Four posts of 101.6 mm square steel tube stand 1,396.8 mm apart between their inner faces. Eight identical members, 200 a year, tie them into a rigid frame, four at the roof and four lower down; their sides should lie flush with the posts, which close both ends airtight. The worst-placed one carries up to 900 N from a hanging robot at work, shared between two points 229 mm either side of its middle, and should sag less than 0.1 mm. The frame is painted and stands in a dry hall.

The member is a plain length of 101.6 mm square tube, the posts' own size, so its sides lie flush and the welds run along straight edges. S235 is cheap and welds to the posts without special care.

With a 4.76 mm wall, two loads of 450 N at 470 mm from the ends bend it by less than 0.08 mm, even if the ends are taken as free to tilt. The stress is about 4 MPa, so stiffness decides and not strength.

It is sawn square to 1,396.8 mm, and one length serves all eight places. Welding would seal the tube, and the heated air would blow through the last of the weld. A single 6 mm vent in one wall, 150 mm from an end, lets it out. The vent lies clear of the end welds and of the two loaded points.

CAD program (build123d, mm):

```python
"""Beam."""

import math
from build123d import *

FRAME_W = 1600
TUBE, TUBE_WALL, TUBE_R = 101.6, 4.76, 8
VENT_D, VENT_IN = 6, 150
SPAN = FRAME_W - 2 * TUBE
LEAD_IN, DRILL_POINT = 0.5, 140


def facing(at, normal):
    """The place of a hole or screw whose mouth looks along the normal."""
    return Plane(origin=at, z_dir=normal).location


class Turned(BasePartObject):
    """A profile of (diameter, z), turned about Z."""

    def __init__(self, *profile, mode=Mode.ADD):
        face = Face(Wire.make_polygon([(d / 2, 0, z) for d, z in profile]))
        super().__init__(Solid.revolve(face, 360, Axis.Z), mode=mode)


def point_of(d):
    return d / 2 / math.tan(math.radians(DRILL_POINT / 2))


class Bore(Turned):
    """A hole down from z = 0 with a lead-in; flat at the bottom, or left by the drill."""

    def __init__(self, d, depth, lead=LEAD_IN, drilled=False):
        mouth = [(d + 2 * lead, 0), (d, -lead)] if lead else [(d, 0)]
        super().__init__((0, 0), *mouth, (d, -depth), (0, -depth - drilled * point_of(d)), mode=Mode.SUBTRACT)


def tube_section(w, h, wall, r):
    with BuildSketch() as section:
        RectangleRounded(w, h, r)
        RectangleRounded(w - 2 * wall, h - 2 * wall, r - wall, mode=Mode.SUBTRACT)
    return section.sketch


w = TUBE
length = SPAN

with BuildPart() as tube:
    extrude(tube_section(w, TUBE, TUBE_WALL, TUBE_R), length)
    with Locations(facing((0, TUBE / 2, VENT_IN), (0, 1, 0))):
        Bore(VENT_D, 2 * TUBE_WALL, 0)

result = tube.part
```
